In a wafer dryer, a face plate of 316L leans back 10° above a steel pan. This bracket ties the plate's lower left side to the pan and the cabinet, and is one of four lifting points.

- Datum: x to the left from the machine's centre plane, y rearward from the cabinet's front, z up from the pan's floor, in mm.
- The plate's rear face runs through y 31.5, z 87 and y 51.5, z 200. Its edge is at x 215. Weld here.
- Pan: M6 screws come up through it at x 186, y 72 and 121, and reach 9 mm above the floor. An M6 bolt goes down into a cabinet beam at x 160, y 159.
- The pan's side wall stands at x 212. The bowl reaches x 183.
- Other parts fill the corner ahead of y 48 below z 76.
- Lifting: a 12 mm shackle pin near y 100, z 112, pulling 420 N (an estimated 85 kg on two of the four points).
- Splashes of deionised water.
- Yearly need: 150.

The bracket joins a leaning plate to a level floor, so I use one piece of 6.35 mm 316L, laser cut and bent once. It is the face plate's own steel and welds to it directly.

The upright web lies between x 204 and 210.4, clear of the bowl and 1.6 mm inside the pan's wall. It meets the plate over 115 mm of seam, then slopes down to the rear. Below the seam its front edge is cut back to y 58, which clears the parts in that corner.

The foot turns inward, 127 mm long, over all three fixings. Two holes are tapped M6 for the screws from below, where no nut is then needed; the third clears the bolt. The tapped holes end only 2.3 mm from the bend, which would pull them out of shape, so they are drilled and tapped after bending.

A 14 mm hole takes the shackle. If the foot carries the whole lift, it bends by 420 × 21 / (127 × 6.35² / 6) = 10 MPa, so the thickness serves stiffness rather than strength.

CAD program (FreeCAD, mm):

```python
"""Left gusset. Here x runs to the right, so the bracket ends up at negative x, and z starts 23.04 mm below the pan's floor."""

import FreeCAD as App
import Part
from FreeCAD import Vector

X, Y, Z = Vector(1, 0, 0), Vector(0, 1, 0), Vector(0, 0, 1)
GAUGE_11 = 3.04
PLATE_1_4 = 6.35
PLATE_3_8 = 9.53
CLEAR = {3: 3.4, 4: 4.5, 5: 5.5, 6: 6.6, 8: 9, 10: 11}


def point(frame, *at):
    return frame.multVec(Vector(*at))


FRAME_W = 700
FRAME_D = FRAME_W  # depth
UPRIGHT_X = 191
PLINTH_W = 340
PLINTH_H = 20
PLINTH_RIM = 20
PLINTH_BOLT_X = (PLINTH_W - PLINTH_RIM) / 2
GUSSET_BOLTS = [(side * PLINTH_BOLT_X, FRAME_D / 2 - UPRIGHT_X) for side in (-1, 1)]
PAN_Z = PLINTH_H + GAUGE_11
PAN_RIM = 60
TILT = 10
BOWL_AT = (0, 52.5, 284)
FACE_T = PLATE_3_8
GUSSET_X, GUSSET_SEAM, GUSSET_Y, GUSSET_FOOT = 204, (-175, -60), (58, 185), 56
GUSSET_SCREWS = [(186, y) for y in (72, 121)]
SLING_HOLE = 14
GUSSET_SLING = (100, 135)
LEAN = App.Placement(Vector(*BOWL_AT), App.Rotation(X, 90 - TILT))  # the bowl's place and lean
OUT = LEAN.Rotation.multVec(Z)


def back_to(depth, start):
    """Where a line along the bowl's axis reaches that depth."""
    return start + OUT * ((depth - start.y) / OUT.y)


def drill(part, d, places, along, depth):
    return part.cut([Part.makeCylinder(d / 2, depth, at, along) for at in places])


def level(places, z):
    return [Vector(x, y, z) for x, y in places]


def outline(corners):
    return Part.Face(Part.makePolygon(corners + corners[:1]))


def folded(corners, thick, inside=1):
    """The section of a sheet along its middle line, bent square to an inside radius of so many thicknesses."""
    first, at, last = corners
    before, after = (at - first).normalize(), (last - at).normalize()
    reach = (inside + 0.5) * thick
    centre = at + (after - before) * reach
    edges, ends = [], []
    for side in (-thick / 2, thick / 2):
        start, end = first - after * side, last + before * side
        enter, leave = centre - after * (reach + side), centre + before * (reach + side)
        middle = centre + (before - after).normalize() * (reach + side)
        edges += [
            Part.LineSegment(start, enter).toShape(),
            Part.Arc(enter, middle, leave).toShape(),
            Part.LineSegment(leave, end).toShape(),
        ]
        ends.append((start, end))
    for pair in zip(*ends):
        edges.append(Part.LineSegment(*pair).toShape())
    return Part.Face(Part.Wire(Part.sortEdges(edges)[0]))


def make_right_gusset():
    """The right-hand bracket, which is mirrored below to give the left one."""
    t, (front, rear) = PLATE_1_4, GUSSET_Y
    web, floor, knee = GUSSET_X + t / 2, PAN_Z + t / 2, PAN_Z + 22
    low, high, heel = (point(LEAN, 0, y, -FACE_T - back) for y, back in ((GUSSET_SEAM[0], 0), (GUSSET_SEAM[1], 0), (GUSSET_SEAM[1], 15)))
    notch = back_to(front, low)
    corners = [(front, knee), (rear, knee), (rear, PAN_RIM), (heel.y, heel.z), (high.y, high.z), (low.y, low.z), (front, notch.z)]
    gusset = outline([Vector(GUSSET_X, y, z) for y, z in corners]).extrude(X * t)
    gusset = gusset.makeFillet(6, [e for e in gusset.Edges if (e.CenterOfMass - notch - X * web).Length < 0.01])
    foot = folded([Vector(web, front, knee), Vector(web, front, floor), Vector(GUSSET_X - GUSSET_FOOT, front, floor)], t, inside=2)
    gusset = gusset.fuse(foot.extrude(Y * (rear - front))).removeSplitter()
    gusset = drill(gusset, 6, level(GUSSET_SCREWS, PAN_Z), Z, t)
    gusset = drill(gusset, CLEAR[6], level(GUSSET_BOLTS[1:], PAN_Z), Z, t)
    return drill(gusset, SLING_HOLE, [Vector(GUSSET_X, *GUSSET_SLING)], X, t)


result = make_right_gusset().mirror(Vector(0, 0, 0), X)
Part.show(result)
```
